A power board sits in an open-topped plastic housing inside a drone's frame, where spray and wash water run through. We need the seal between the housing's rim and the flat aluminium plate above.

Measured from the housing's centre, the rim is an octagon from 62.1 to 64.1 mm at the sides and from 72.1 to 74.1 mm on the diagonals. The plate lies 2 mm above it and is held by screws further out, so the seal must not push hard. The plate has a service opening that reaches 60 mm, and 70 mm on the diagonals; the seal must not show in it. Cable notches in the rim are filled flush with soft putty, which the seal has to bridge.

The plate comes off now and then for repair. 300 a year.

A thin moulded rim, a metal plate and putty-filled notches call for something soft that evens out small steps. I choose closed-cell foam, which takes up no water, 3 mm thick. In the 2 mm gap it is squeezed by a third, with little force on the plate.

The ring is 4.5 mm wide, from 61 to 65.5 mm at the sides and from 71 to 75.5 mm on the diagonals. It overlaps the 2 mm rim by about 1 mm on both edges, so it need not be placed exactly, and it ends 1 mm short of the service opening.

It is cut in one piece with a steel-rule die, so there is no joint to leak. An adhesive face holds it on the rim when the plate is lifted.

The model, in build123d:

```python
"""Housing gasket. Closed-cell foam between the housing's rim and the upper plate."""

import math
from build123d import *

TUB_HALF = 61.5
TUB_CORNER_R = 71.5
TUB_WALL = 2
TUB_SEAL_T = 3
sin, cos, tan = (lambda a, f=f: f(math.radians(a)) for f in (math.sin, math.cos, math.tan))


def polar(angle, r, s=0):
    return (r * cos(angle) - s * sin(angle), r * sin(angle) + s * cos(angle))


def octagon(half, corner_r):
    """A square with its corners cut at corner_r."""
    cut = corner_r * math.sqrt(2) - half
    return [polar(a, half, s) for a in (0, 90, 180, 270) for s in (-cut, cut)]


def tub_outline(grow):
    return octagon(TUB_HALF + grow, TUB_CORNER_R + grow)


TUB_SEAL_IN, TUB_SEAL_OUT = tub_outline(-0.5), tub_outline(TUB_WALL + 2)

with BuildPart() as gasket:
    with BuildSketch():
        Polygon(*TUB_SEAL_OUT, align=None)
        Polygon(*TUB_SEAL_IN, align=None, mode=Mode.SUBTRACT)
    extrude(amount=TUB_SEAL_T)

result = gasket.part
```
